The shaft carries the turning load of a geared outdoor drive, with cables through its middle. Positions are from the housing's front face, plus toward the load.

- Two 6906 bearings (bore 30): −6 to −15 and −41 to −50, spacer between, M28 × 1 nut, 7 long, behind.
- Lip seal for 28 mm: −1 to +6.
- Load: 28 mm bore, seated on the end face at +29; four M4, 10 deep, and a 3 mm dowel on Ø19.
- Sealed insert in the front end: 11 mm, 7 deep.
- Gear cup at −59: 11 mm pilot, six M5, 7 deep, on Ø19.
- Guard tube, 7 mm outside, from the rear to −46; 2 mm cross pin at −47.5.
- Cable: 4 mm.
- 20 Nm peak; 3 kg overhung; rain at the front.
- 400 a year.

Rain reaches the seal's track, so the shaft is 303 stainless, which also turns well. Torque hardly matters: 20 Nm gives about 7 MPa at the weakest section, where the M5 holes reach the thread's relief.

The outline steps down from a 34 mm collar that locates the front bearing and stays under its ring's shoulder. Behind it, the journal is 30.01 mm for a light press. It ends at −49, 1 mm short of the rear ring's face, so the nut clamps the ring and not the shaft. A 2 mm relief lets the M28 thread run out.

In front, the 27.97 mm diameter serves as seal track and as pilot for the load. Journal and track are ground in one holding, so the seal runs true with the bearings.

The bore is 6.5 mm for the cable, 7.03 mm at the rear for the guard tube and 11 mm at the front for the insert. A 10.99 mm spigot centres the gear cup. The M4 and M5 threads are blind and miss the bore.

CAD program (build123d, mm):

```python
"""Output shaft."""

from math import cos, hypot, radians, sin
from build123d import *

FIT = 0.03
PRESS = 0.01
GEAR_FIT = 0.01  # on the diameter of the spigot that centres the gear cup
PITCH = {2.5: 0.45, 3: 0.5, 4: 0.7, 5: 0.8, 6: 1, 8: 1.25}
RELIEF_W = 2
BEARING_BORE = 30
BEARING_W = 9
CAP_SPIGOT = 6
SPACER_L = 26
SEAT_END = CAP_SPIGOT + 2 * BEARING_W + SPACER_L
SHAFT_D, SHAFT_TOP, SHAFT_END, SHAFT_BORE, COLLAR_SHAFT_D = 28, 29, -59, 6.5, 34
SHAFT_PCD, SHAFT_PIN_D, SHAFT_SPIGOT_D = 19, 3, 11
SHAFT_MOUTH_D, SHAFT_MOUTH_L = 11, 7  # seat of the sealed insert in the front end
CUP_BOSS = 3
GUARD_D = 7
GUARD_TOP = -46
CLOCK_D = 2
CLOCK_Z = -47.5
CLOCK_ANGLE = 90
FLANGE_T = 10
DOWN = (Align.CENTER, Align.CENTER, Align.MAX)
FLIP = Rot(180, 0, 0)


def polar(r, angle):
    return r * cos(radians(angle)), r * sin(radians(angle))


def circle_of(pcd, count, start=0):
    return [polar(pcd / 2, start + k * 360 / count) for k in range(count)]


def level(points, z):
    return [Pos(x, y, z) for x, y in points]


def below(points, z):
    """Places that face -z."""
    return [Pos(x, y, z) * FLIP for x, y in points]


def radial(r, z, angles):
    """Places that face away from the z axis."""
    return [Rot(0, 0, a) * Pos(r, 0, z) * Rot(0, 90, 0) for a in angles]


def chamfered(outline):
    """The corners of a turned outline (diameter, z, chamfer), with the chamfers cut."""
    corners = []
    for k, (d, z, *size) in enumerate(outline):
        if not size:
            corners.append((d, z))
            continue
        for d2, z2, *_ in (outline[k - 1], outline[(k + 1) % len(outline)]):
            share = size[0] / hypot((d2 - d) / 2, z2 - z)
            corners.append((d + (d2 - d) * share, z + (z2 - z) * share))
    return corners


def half_section(outline):
    with BuildSketch(Plane.XZ) as section:
        Polygon(*[(d / 2, z) for d, z in chamfered(outline)], align=None)
    return section.sketch


def band(d1, d2, z1, z2):
    return half_section([(d1, z2), (d2, z2), (d2, z1), (d1, z1)])


def hole(d, depth):
    Cylinder(d / 2, depth, align=DOWN, mode=Mode.SUBTRACT)


def tapped(d, depth):
    """A blind thread for a screw that goes in by depth, with its core hole."""
    hole(d, depth + 1.5 * PITCH[d])
    hole(d - PITCH[d], depth + 3.5 * PITCH[d])


SHAFT_SCREWS, CUP_SCREWS, SHAFT_PIN = circle_of(SHAFT_PCD, 4, 45), circle_of(SHAFT_PCD, 6), (SHAFT_PCD / 2, 0)
JOURNAL_END = -SEAT_END + 1
SHAFT_TIP = SHAFT_END - 2.5
SHAFT_MOUTH_Z = SHAFT_TOP - SHAFT_MOUTH_L
SHAFT = [(SHAFT_MOUTH_D, SHAFT_TOP, 0.8), (SHAFT_D - FIT, SHAFT_TOP, 0.8), (SHAFT_D - FIT, -2), (COLLAR_SHAFT_D, -2, 0.3), (COLLAR_SHAFT_D, -CAP_SPIGOT, 0.3),
         (BEARING_BORE + PRESS, -CAP_SPIGOT), (BEARING_BORE + PRESS, JOURNAL_END, 0.5), (SHAFT_D, JOURNAL_END), (SHAFT_D, SHAFT_END, 0.7),
         (SHAFT_SPIGOT_D - GEAR_FIT, SHAFT_END), (SHAFT_SPIGOT_D - GEAR_FIT, SHAFT_TIP, 0.3), (GUARD_D + FIT, SHAFT_TIP, 0.3), (GUARD_D + FIT, GUARD_TOP), (SHAFT_BORE, GUARD_TOP),
         (SHAFT_BORE, SHAFT_MOUTH_Z, 0.3), (SHAFT_MOUTH_D, SHAFT_MOUTH_Z)]
SHAFT_RELIEF = (SHAFT_D - 1.5, JOURNAL_END - RELIEF_W, JOURNAL_END)

with BuildPart() as shaft:
    revolve(half_section(SHAFT), Axis.Z)
    revolve(band(SHAFT_RELIEF[0], SHAFT_D, *SHAFT_RELIEF[1:]), Axis.Z, mode=Mode.SUBTRACT)
    with Locations(*level(SHAFT_SCREWS, SHAFT_TOP)):
        tapped(4, 20 - FLANGE_T)
    with Locations((*SHAFT_PIN, SHAFT_TOP)):
        hole(SHAFT_PIN_D, 5)
    with Locations(*below(CUP_SCREWS, SHAFT_END)):
        tapped(5, 10 - CUP_BOSS)
    with Locations(*radial(BEARING_BORE / 2 + 1, CLOCK_Z, [CLOCK_ANGLE])):
        hole(CLOCK_D, BEARING_BORE / 2)

result = shaft.part
```
